A trolley hangs on one wheel that runs on an overhead rail 60 mm wide. Two guide rollers beside the rail's upper edges keep the trolley upright. Your part reaches across the rail and carries them; if the wheel's shaft breaks, it must also catch the trolley on the rail.

Datum: the rail's centreline at its top face, and the end face of the trolley's upright. The upright spans 65 to 125 mm from the centreline. It has two M10 threads in that face, 80 and 110 mm out and 33 mm up.

The rollers hang from M10 screws, 60.25 mm either side of the centreline and 32 mm from the upright's face. Their sleeves have a hexagon 21 mm long and 25.4 mm across corners, and seat 18 mm above the rail. Side load is about 350 N a roller; the trolley rests with 2 kN. Hangers pass 110 mm out on the far side. The wheel, 125 mm in diameter, ends 2.5 mm behind the upright's end face. 200 a year.

A straight bar can do both jobs, but as drawn it only carries the rollers; the catch needs a pad and stronger screws. I saw it from 50 × 30 flat bar in 6061-T6 and drill and tap it in a jig, so nothing is milled.

The bar's underside lies 18 mm above the rail, where the sleeves seat. It runs from 80 mm on the far side, just past the sleeve and 30 mm short of the hangers, to the upright's outer edge at 125.

If the shaft breaks, the bar lands on the rail. With 2 kN on the centreline, the bending at the first fixing hole, 80 mm out, is 160 N m. The hole runs through the middle of the height, where it costs little, and the stress is 22 MPa at rest. The two fixing screws are the weaker link. They stand 30 mm apart, so at rest the inner one takes 2 kN × 110 / 30 = 7.3 kN in shear and the outer one 5.3 kN. An M10 of class 8.8 shears at about 28 kN, 3.8 times the load on the inner one. The drop of 18 mm multiplies all of that, and by more than 3.8. The inner screw shears with 7.6 kN on the bar. To stop the fall within that, the bar would have to spring 20 mm: 2 kN × 38 mm = ½ × 7.6 kN × 20 mm = 76 J. It bends about 0.2 mm, so the screws are overloaded and the catch fails as drawn.

Two things must change. A polyurethane pad 16 mm thick goes under the bar, over the rail, and cuts the drop to 2 mm. It must give 4 mm under 6 kN, which stops the trolley: 2 kN × 6 mm = ½ × 6 kN × 4 mm = 12 J. The inner screw then takes 6 kN × 110 / 30 = 22 kN, so the fixing screws must be of class 12.9, which shear at about 42 kN, 1.9 times that. Until a drop test with this pad and these screws is passed, the bar must not be counted on as a catch.

The roller threads go right through the 30 mm. The two fixing screws pass through the 50 mm width into the upright.

The model, in build123d:

```python
"""Roller bridge."""

from functools import cache
from build123d import *

X, Y, Z = Vector(1, 0, 0), Vector(0, 1, 0), Vector(0, 0, 1)
CLEAR = {3: 3.4, 4: 4.5, 5: 5.5, 6: 6.6, 8: 9, 10: 11, 12: 13.5, 14: 15.5}  # ISO 273 clearance holes
RAIL_W = 60
ROLLER_D = 60
ROLLER_PLAY = 0.5
ROLLER_X, ROLLER_Y = (RAIL_W + ROLLER_D + ROLLER_PLAY) / 2, 98
ECCENTRIC = 1
UPRIGHT_X, UPRIGHT_T, UPRIGHT_W = 65, 60, 130
UPRIGHT_OUT = UPRIGHT_X + UPRIGHT_T
UPRIGHT_SCREWS = [(x, y) for x in (15, 45) for y in (-48, 48)]  # across and along its foot
BRIDGE_W, BRIDGE_T, BRIDGE_LEFT = 50, 30, 80


def at(x, y, z, up=Z, along=None):
    """A place whose z axis points along up."""
    up = Vector(up)
    return Plane((x, y, z), x_dir=along or (Y if abs(up.X) > 0.9 else X), z_dir=up).location


@cache
def make_roller_bridge():
    """Carries the upper guide rollers, and falls on the rail if the wheel's shaft breaks.

    The origin lies on the rail's centreline in the middle of the bar's section, 33 above the rail
    and 25 from the upright's end face; x points to the upright's side, y away from that face, z up.
    """
    with BuildPart() as p:
        with Locations((-BRIDGE_LEFT, 0)):
            Box(BRIDGE_LEFT + UPRIGHT_OUT, BRIDGE_W, BRIDGE_T, align=(Align.MIN, Align.CENTER, Align.CENTER))
        with Locations(*((s * ROLLER_X, ROLLER_Y - ECCENTRIC - (UPRIGHT_W + BRIDGE_W) / 2) for s in (-1, 1))):
            Hole(10 / 2)
        with Locations(*(at(UPRIGHT_X + x, 0, 0, Y) for x in {x for x, _ in UPRIGHT_SCREWS})):
            Hole(CLEAR[10] / 2)
    return p.part


result = make_roller_bridge()
```
